- Job: close the service opening on the outside of a robot arm's shoulder, a 70 mm tube bent through a right angle.
- Datum: where the tube's axes cross; x along the level leg, z up, the other leg pointing down.
- The skin carries on the housing's: centreline radius 39 mm, outer curve bulging 1.5 mm at its middle.
- Opening seen from the side: a level face at z = −37 as far as x = 4, up to z = −2.5, along to x = 48, then an upright face. Corner radii 3, 12 and 13 mm.
- The housing has M1.6 threads, 5.7 mm deep: two at (−22.5, ±22.5, −37) running down, two at (48, ±23, 23) running along +x.
- A motor unit 59.4 mm in diameter lies inside on the x axis, from x = 33 onward; its electronics, 48 mm in diameter, reach back to x = 19.
- Only handling loads; dry indoor use; removed for service.
- 200 a year.

The screws enter from two directions at right angles and the shell is curved, so a mould would need slides. At 200 a year I print it in PA12 powder, with a 2 mm wall.

Each M1.6 screw sits at the bottom of a 3.4 mm groove, on a 3 mm lug. The groove opens in the skin through a 2.2 mm slit, so the driver goes straight in along the tube. An M1.6 × 8 screw then engages 5 mm.

The wall behind each groove is 0.85 mm. At the upright face the screw axes lie 2.5 mm under the skin, which leaves that wall 0.25 mm clear of the motor unit.

Only the two screwed end faces touch the housing. Along the rest of the edge I leave 0.4 mm, so that print tolerance can't hold the cover off its seats.

The part in CadQuery (millimetres):

```python
"""Shoulder cover."""

import math
import cadquery as cq

J1_SEAM, J2_HEIGHT = 97, 149  # above the bench
J2_SEAM = 97
SEAM = 0.5  # gap between two links
COLUMN_D = 70

# A tube bent through a right angle. Its axes cross at the origin; it comes from the joint below (-z) and holds the next module along +x.
INLET, OUTLET = J2_HEIGHT - J1_SEAM, J2_SEAM  # to the seam
CORNER = 39  # where the bend starts on each leg
SWELL = 1.5  # of the outer curve
COVER_WALL = 2
EDGE = ((4, -37, 3), (4, -2.5, 12), (48, -2.5, 13))  # of the cover, from the side: x, z, radius

COVER_GAP = 0.4
COVER_LUG = 3
COVER_HOLE = 2
GROOVE_D, GROOVE_SLIT, GROOVE_BACK = 3.4, 2.2, 5.1  # a screw's groove, its opening in the skin, and the wall behind it
GROOVE_IN, OUTLET_IN = 3.2, 2.5  # a screw's axis under the skin, and where a module lies behind it: 2.4 and 1.7 of cast wall outside the thread
REACH = 45


def sin(degrees):
    return math.sin(math.radians(degrees))


def cos(degrees):
    return math.cos(math.radians(degrees))


def bend_loft(wall):
    """The bend between the two legs, or the room inside that wall."""
    radius, sections = COLUMN_D / 2 - wall, []
    for k in range(9):
        angle = 90 * k / 8
        swell = SWELL * sin(2 * angle) ** 2 / 2
        out = cq.Vector(-cos(angle), 0, sin(angle))
        origin = cq.Vector(CORNER, 0, -CORNER) + out * (CORNER + swell)
        section = cq.Workplane(cq.Plane(origin, out * -1, cq.Vector(sin(angle), 0, cos(angle))))
        section = section.ellipse(radius + swell, radius) if 0 < k < 8 else section.circle(radius)
        sections.append(section.val())
    return cq.Workplane(obj=cq.Solid.makeLoft(sections))


def bend_body(wall=0.0):
    """The bend with its legs, out to the two seams."""
    radius = COLUMN_D / 2 - wall
    inlet = cq.Workplane("XY", origin=(0, 0, -CORNER)).circle(radius).extrude(CORNER - (INLET - SEAM / 2))
    outlet = (
        cq.Workplane(cq.Plane((CORNER, 0, 0), (0, 0, -1), (1, 0, 0)))
        .circle(radius)
        .extrude(OUTLET - SEAM / 2 - CORNER)
    )
    return bend_loft(wall).union(inlet).union(outlet)


def cover_side():
    """What a cover takes of the bend, seen from the side. Its screwed ends seat; the rest has the gap."""
    (x, bottom, r1), (_, z, r2), (end, _, r3) = EDGE
    x, z = x - COVER_GAP, z + COVER_GAP
    return (
        cq.Workplane("XZ")
        .moveTo(-REACH, bottom)
        .lineTo(x - r1, bottom)
        .tangentArcPoint((x, bottom + r1), relative=False)
        .lineTo(x, z - r2)
        .tangentArcPoint((x + r2, z), relative=False)
        .lineTo(end - r3, z)
        .tangentArcPoint((end, z + r3), relative=False)
        .lineTo(end, REACH)
        .lineTo(-REACH, REACH)
        .close()
        .extrude(COLUMN_D, both=True)
    )


def cover_groove(length=45):
    """A cover screw's way: its groove down to the head's seat at z = COVER_LUG, the hole through the lug, and the slit in the skin toward +x."""
    hole = cq.Workplane("XY", origin=(0, 0, -1)).circle(COVER_HOLE / 2).extrude(length + 1)
    seat = cq.Workplane("XY", origin=(0, 0, COVER_LUG))
    groove = seat.circle(GROOVE_D / 2).extrude(length - COVER_LUG)
    slit = cq.Workplane("XY", origin=(0, 0, COVER_LUG)).box(
        2 * GROOVE_IN, GROOVE_SLIT, length - COVER_LUG, centered=(False, True, False)
    )
    return hole.union(groove).union(slit).val()


def cover_screws():
    """Where a cover's screws enter the housing; z looks back along each screw, and x outward."""
    low, far, places = (COLUMN_D / 2 - GROOVE_IN) * sin(45), (COLUMN_D / 2 - OUTLET_IN) * sin(45), []
    for side in (1, -1):
        places.append(cq.Plane((-low, side * low, EDGE[0][1]), (-1, side, 0), (0, 0, 1)))
        places.append(cq.Plane((EDGE[-1][0], side * far, far), (0, side, 1), (-1, 0, 0)))
    return places


room = bend_body(COVER_WALL)
for place in cover_screws():
    room = room.cut(cq.Workplane(place).workplane(offset=-1).circle(GROOVE_BACK / 2).extrude(45))

cover = bend_body().intersect(cover_side()).cut(room)
groove = cover_groove()
for place in cover_screws():
    cover = cover.cut(cq.Workplane(obj=groove.moved(place.location)))

result = cover
```
